The carriage slides along a rail and carries a probe or a needle stage. From the middle of the rail's foot, the 45-degree ways peak 10.5 mm to each side, 19.25 mm up. Pads 1.5 mm thick and 46 mm long line them, each taken along by a 4 mm peg, 1.5 mm long, at mid-length on its upper flank, 3.3 mm from the vee's apex; the rear pad sits in a loose gib, 15.7 mm out at its back, which must be pressed inward as the pads wear. A drive nut, 10 mm wide and with its top 28.9 mm up, must be able to leave through either end. Three M4 spring plungers hold it at 28 mm height: one in front, two behind, 8 mm apart. The load bolts on at 32 mm height, at ±21 mm along and ±18 mm across. Screw heads below reach 9 mm. Each end needs a 3 mm sensor magnet, 21 mm rearward and 18.5 mm up. Loads are 200 N sideways and 73 N along. Twenty are needed a year.

The nut must escape under overload, so a tunnel 10.1 mm wide runs the full length and leaves 3 mm of roof, or 1.8 mm where it is deepened at the plungers. The plungers thread in from the sides.

I mill the body from 6061, 51 mm long and 48 mm wide, so the 46 mm pads are covered. The front vee is cut directly in the body, with a blind hole 1.8 mm deep for its pad's peg. The rear has a square slot for the gib instead, because a fixed vee couldn't follow wear. Two M3 set screws, 30 mm apart, press the gib through an 8 mm wall. That wall reaches down to 11 mm, 2 mm above the screw heads. Four M3 threads in the top take the load. Each end has a hole for a 3 mm sensor magnet.

The part in OpenSCAD (millimetres):

```openscad
// Carriage.

$fn = 96;
eps = 0.01;

PITCH = 0.5;        // M3
CLEAR = 4.5;        // M4
DRILL_POINT = 0.3;  // of the diameter, for 118 degrees

RAIL_W = 21;
WAY_Z = 19.25;
WAY_LAND = 0.5;
CAR_L = 51;
CAR_W = 48;
CAR_Z = 15;
CAR_TOP = 32;
CAR_CEILING = 25;
PAD_T = 1.5;
PEG_D = 4;
PEG_H = 1.5;
PEG_AT = 3.3;
CAR_APEX = RAIL_W / 2 + WAY_LAND / 2 + PAD_T * sqrt(2);
GIB_ROOM = 16;
GIB_Z = 14;
GIB_LIP = 3;
GIB_SCREWS = [-15, 15];
DRIVE_NUT_L = 16;
DRIVE_NUT_W = 10;
DRIVE_NUT_TOP = 28.9;
DRIVE_NUT_PLAY = 0.1;
PLUNGERS = [[-1, [0]], [1, [-4, 4]]];  // side, places along x
PLUNGER_D = 4;
PLUNGER_Z = 28;
PLUNGER_RECESS = 8;
SCREW_D = 3;
SCREW_DEPTH = 7;
DOG_SWITCH = [21, 18.5];
MAGNET_D = 3;
MAGNET_H = 3;

CAR_LIP = CAR_APEX - (WAY_Z - CAR_Z);
CAR_EAVE = CAR_APEX - (CAR_CEILING - WAY_Z);
CAR_FOOT = GIB_Z - GIB_LIP;
TUNNEL_W = DRIVE_NUT_W + DRIVE_NUT_PLAY;
TUNNEL_TOP = DRIVE_NUT_TOP + DRIVE_NUT_PLAY;
RUN_OUT_L = DRIVE_NUT_L + 2;
RUN_OUT_TOP = PLUNGER_Z + 2.2;
RUN_OUT_R = 2;

// A hole up along z, open at z = 0.
module hole(d, depth) {
    translate([0, 0, -eps]) cylinder(d = d, h = depth + eps);
}

module tapped_hole(d, depth) {
    hole(d, depth);
    hole(d - PITCH, depth + 3 * PITCH);
}

module pointed_hole(d, depth) {
    rotate_extrude()
        polygon([[0, -eps], [d / 2, -eps], [d / 2, depth], [0, depth + DRILL_POINT * d]]);
}

// Cross-section, y across and z up.
module section() {
    difference() {
        union() {
            translate([-CAR_W / 2, CAR_Z]) square([CAR_W, CAR_TOP - CAR_Z]);
            translate([CAR_LIP, CAR_FOOT]) square([CAR_W / 2 - CAR_LIP, CAR_TOP - CAR_FOOT]);
        }
        polygon([
            [-CAR_LIP, GIB_Z], [-CAR_LIP, CAR_Z], [-CAR_APEX, WAY_Z],
            [-CAR_EAVE, CAR_CEILING], [GIB_ROOM, CAR_CEILING], [GIB_ROOM, GIB_Z]
        ]);
        // drive nut tunnel
        translate([-TUNNEL_W / 2, CAR_CEILING - eps])
            square([TUNNEL_W, TUNNEL_TOP - CAR_CEILING + eps]);
    }
}

module run_out() {
    translate([0, 0, TUNNEL_TOP - eps])
        linear_extrude(RUN_OUT_TOP - TUNNEL_TOP + eps)
            offset(r = RUN_OUT_R)
                square([RUN_OUT_L - 2 * RUN_OUT_R, TUNNEL_W - 2 * RUN_OUT_R], center = true);
}

module plunger_holes() {
    for (p = PLUNGERS, x = p[1]) {
        s = p[0];
        translate([x, s * CAR_W / 2, PLUNGER_Z]) rotate([s * 90, 0, 0]) {
            hole(CLEAR, PLUNGER_RECESS);
            hole(PLUNGER_D, CAR_W / 2 - TUNNEL_W / 2 + eps);
        }
    }
}

difference() {
    rotate([90, 0, 90]) linear_extrude(CAR_L, center = true) section();

    run_out();

    // top screws
    for (x = [-21, 21], y = [-18, 18])
        translate([x, y, CAR_TOP]) rotate([180, 0, 0]) tapped_hole(SCREW_D, SCREW_DEPTH);

    plunger_holes();

    // gib screws
    for (x = GIB_SCREWS)
        translate([x, CAR_W / 2, WAY_Z]) rotate([90, 0, 0])
            hole(SCREW_D, CAR_W / 2 - GIB_ROOM + eps);

    // magnets
    for (s = [-1, 1])
        translate([s * CAR_L / 2, DOG_SWITCH[0], DOG_SWITCH[1]]) rotate([0, -s * 90, 0])
            pointed_hole(MAGNET_D + 0.1, MAGNET_H);

    // front pad peg
    translate([0, -(CAR_APEX - PEG_AT / sqrt(2)), WAY_Z + PEG_AT / sqrt(2)])
        rotate([45, 0, 0]) hole(PEG_D, PEG_H + 0.3);
}
```
